- Ties a cabinet's two sides together over the door opening, stops the shut door and holds its upper hinge.
- Datum: mid-opening, at the cabinet's front plane, level with the underside of an electrical module that slides out forwards over the rail. y runs rearwards, depth downwards.
- Sides: inner faces at x ±220; M5 inserts at y 26 and 45, depth 21.5.
- Door, shut: its inner face lies at y 7, with magnets standing 2 mm proud at x 58 and −147, depth 17. Its fold knuckle, 7 mm in radius, is centred at x 18, y 8, from depth 7 down; the 7 mm head of its pin reaches up to depth 5.3.
- Hinge plate, 4 mm, under the rail: held by nuts on two self-clinching M4 studs, pressed into the rail's 4 mm holes flush from above, at x 185 and 204, y 18; it begins at x 175.
- A switch hangs down in front of y 8 at x 135.
- Pivot load 10 N; opening pull 28 N. Damp air, 65 °C.
- Yearly need: 400.

The magnets need something to hold, so the rail is ordinary steel; 304 stainless would hardly attract them. I use 2 mm DC01, laser cut, bent and powder coated against the damp.

The web lies flat under the module, so nothing blocks the module's way out. At each end a tab bends down against the side and takes two M5 screws, 19 mm apart, which also keep the rail from twisting when the door is pulled.

Along the front a lip bends down 22 mm, with its face at y 9. The magnets touch it and the door's face stays 2 mm off, which is room for a seal. The lip covers the magnets fully, since they end at depth 19.5. It stops at x 174, short of the hinge plate, and a 19 mm gap lets the fold knuckle through.

The edges are brushed to a 0.3 mm break, because hands pass under them with every flask.

The part in FreeCAD (millimetres):

```python
"""Head rail."""

import FreeCAD as App
import Part
from FreeCAD import Vector

DEPTH = 576
HALF = 220  # from mid-opening to each side's inner face
FRONT = -DEPTH / 2
CEILING_Z = 556.5
SHEET = 2
EDGE_BREAK = 0.3  # on cut edges that a hand meets
BRACKET_Z = 535
FOLD, PIVOT = (18, -280), (HALF, -295)
LEAF_OUT = -16
LEAF_T = 6
RAIL_T = 9
RAIL_OUT = LEAF_OUT + LEAF_T
RAIL_IN = RAIL_OUT + RAIL_T
DOOR_GAP = 2
REBATE_Y = FOLD[1] + RAIL_IN + DOOR_GAP
REBATE_X = (0.5 - HALF, 174)
KNUCKLE_GAP = (FOLD[0] - 9.5, FOLD[0] + 9.5)
HEAD_BOLTS = (-262, -243)
HEAD_Y = (-271, -233)
HEAD_H = 22
HINGE_BOLTS = [(-35, 25), (-16, 25)]
DOWN = Vector(0, 0, -1)
RIGHT = Vector(1, 0, 0)


def drill(points, d, depth, way):
    """Cylinders to cut holes with, from each point along way."""
    return [Part.makeCylinder(d / 2, depth, p, way) for p in points]


def block(x, y, z):
    """A box between the given limits."""
    return Part.makeBox(x[1] - x[0], y[1] - y[0], z[1] - z[0], Vector(x[0], y[0], z[0]))


def folded(outer, inner, t, way):
    """Sheet of thickness t between an outer and an inner line, extruded by way, bent at an inside radius of t."""
    strip = Part.Face(Part.makePolygon(outer + inner[::-1] + outer[:1])).extrude(way)
    for line, radius in ((outer, 2 * t), (inner, t)):
        middles = [p + way * 0.5 for p in line[1:-1]]
        bends = [e for e in strip.Edges if any(e.CenterOfMass.isEqual(p, 1e-4) for p in middles)]
        strip = strip.makeFillet(radius, bends)
    return strip


def hinge_screws():
    return [Vector(PIVOT[0] + x, PIVOT[1] + y, 0) for x, y in HINGE_BOLTS]


def head_rail_blank():
    """Ties the sides together, stops the door and carries its upper hinge.

    z = 0 is the module's underside, with z upwards; y = 0 is mid-cabinet, 288 behind the front plane.
    """
    low, web = BRACKET_Z - CEILING_Z - 8, HALF - 7
    inside = HALF - SHEET
    channel = folded(
        [Vector(x, HEAD_Y[0], z) for x, z in [(-HALF, low), (-HALF, 0), (HALF, 0), (HALF, low)]],
        [Vector(x, HEAD_Y[0], z) for x, z in [(-inside, low), (-inside, -SHEET), (inside, -SHEET), (inside, low)]],
        SHEET,
        Vector(0, HEAD_Y[1] - HEAD_Y[0], 0),
    )
    back, behind = HEAD_Y[0] - SHEET, REBATE_Y + SHEET
    rebate = folded(
        [Vector(REBATE_X[0], y, z) for y, z in [(back, 0), (REBATE_Y, 0), (REBATE_Y, -HEAD_H)]],
        [Vector(REBATE_X[0], y, z) for y, z in [(back, -SHEET), (behind, -SHEET), (behind, -HEAD_H)]],
        SHEET,
        Vector(REBATE_X[1] - REBATE_X[0], 0, 0),
    )
    head = channel.multiFuse([
        rebate,
        block((-web, web), (back, HEAD_Y[0]), (-SHEET, 0)),
        block((REBATE_X[1] + 3, web), (REBATE_Y, HEAD_Y[0]), (-SHEET, 0)),
    ]).removeSplitter()
    head = head.cut(block(KNUCKLE_GAP, (FRONT, 0), (-HEAD_H, -2 * SHEET - 0.5)))
    bolts = [Vector(-HALF, y, BRACKET_Z - CEILING_Z) for y in HEAD_BOLTS]
    for hole in drill(bolts, 5.5, 2 * HALF, RIGHT) + drill(hinge_screws(), 4, SHEET, DOWN):
        head = head.cut(hole)
    return head


blank = head_rail_blank()
t = SHEET

skins = [f for f in blank.Faces if 2 * f.Area > t * sum(e.Length for e in f.Edges)]
borders = [e for f in skins for e in f.OuterWire.Edges]
cut = [e for e in borders if sum(e.isSame(b) for b in borders) == 1]

result = blank.makeChamfer(EDGE_BREAK, cut)
Part.show(result)
```
